- The working surface of a robot vacuum's rear roller: it beats and sweeps dirt off the floor into the suction inlet.
- Fits on a plastic tube 16 mm outside and 142 mm long, and must turn with it, yet be fitted without tools on the line.
- The roller's axis runs 15 mm above the floor. A second roller, 30 mm across, turns 32 mm ahead of it, and the housing's wall is 16.2 mm behind. The guard under the rollers is nearer still: the edges of its opening pass 15.7 mm from the axis.
- The roller unit floats on a pivot. Its weight keeps the rollers on the floor, and this one can sink by up to 3 mm.
- About 1,300 rpm. If the drive jams, up to 13 N acts at the outer edge.
- Grit, pet hair, damp; hard floors that must not be scratched, and people in the same room who hear it.
- 200,000 a year.

The edge must touch the floor without scratching it, and bend over grit, so the sleeve is soft TPU with five fins that reach 15 mm from the axis. They are 1.3 mm thick and stand about 5.5 mm proud of the body, and the stretch on the tube moves their tips out to 15.1 mm. That leaves 1.9 mm to the other roller, 1.1 to the wall behind and 0.6 to the edges of the guard, the closest of the three.

The fins twist by 50° over the 142 mm. A straight fin would slap the floor along its whole length at once. Twisted, its contact runs from one end to the other during 50 of the 72° between fins, which spreads the beat.

The body is 19 mm across with a bore of 15.6. On a 16 mm tube it is stretched by 2.6% and grips without adhesive. With a modulus of about 15 MPa it presses on the tube with some 480 N in all; at a friction of 0.3 that holds over 1 N m, against the 0.2 N m of a jam. Dry, it would also take about 140 N or more to push on. So it is wetted with isopropyl alcohol, slides on by hand, and grips once the alcohol has dried.

It is moulded round a plain core. The soft part is stripped from the core and twists out of the cavity along its own fins, so the tool needs no slides.

The model, in build123d:

```python
"""Fin sleeve. Z is the roller's axis, here upright; the sleeve runs from z = 4 to z = 146."""

import math
from build123d import *

LEAD_IN = 0.3
ORIGIN = (0, 0)


def at(centre, radius, angle):
    return centre[0] + radius * math.cos(math.radians(angle)), centre[1] + radius * math.sin(math.radians(angle))


ROLLER_D, ROLLER_X, ROLLER_END = 30, -71.5, 78.5


def rects(width, height, r, *spots, turn=0):
    with BuildSketch() as sketch:
        with Locations(*(spots or [ORIGIN])):
            RectangleRounded(width, height, r, rotation=turn) if r else Rectangle(width, height, rotation=turn)
    return sketch.sketch


def discs(d, *spots):
    with BuildSketch() as sketch:
        with Locations(*(spots or [ORIGIN])):
            Circle(d / 2)
    return sketch.sketch


def revolved(*profile, angle=360):
    """A profile of (radius, z) turned about Z."""
    return Solid.revolve(Face(Wire.make_polygon([(r, 0, z) for r, z in profile])), angle, Axis.Z)


def holes(spots, d, z0, z1, lean=0.0, lead=LEAD_IN):
    """Holes from their mouth at z0, which has a lead-in, to z1."""
    r, way = d / 2 - abs(z1 - z0) * math.tan(math.radians(lean)), math.copysign(1, z1 - z0)
    solid = revolved((0, z0), *([(d / 2 + lead, z0), (d / 2, z0 + way * lead)] if lead else [(d / 2, z0)]), (r, z1), (0, z1))
    add([solid.moved(Pos(*spot)) for spot in spots], mode=Mode.SUBTRACT)


ROLLER_LENGTH = ROLLER_END - ROLLER_X
TUBE_D = 16
FIN_BORE = 15.6
PLUG_FLANGE = 4
count = 5
thick = 1.3
twist = 50
bore = FIN_BORE

section = discs(TUBE_D + 3) + [rects(ROLLER_D / 2 - 8.6, thick, 0, at(ORIGIN, ROLLER_D / 4 + 4.25, k * 360 / count), turn=k * 360 / count) for k in range(count)]
with BuildPart() as sleeve:
    add(Solid.extrude_linear_with_rotation(section.face().moved(Pos(0, 0, PLUG_FLANGE)), (0, 0, PLUG_FLANGE), (0, 0, ROLLER_LENGTH - 2 * PLUG_FLANGE), twist))
    holes([ORIGIN], bore, 0, ROLLER_LENGTH, lead=0)

result = sleeve.part
```
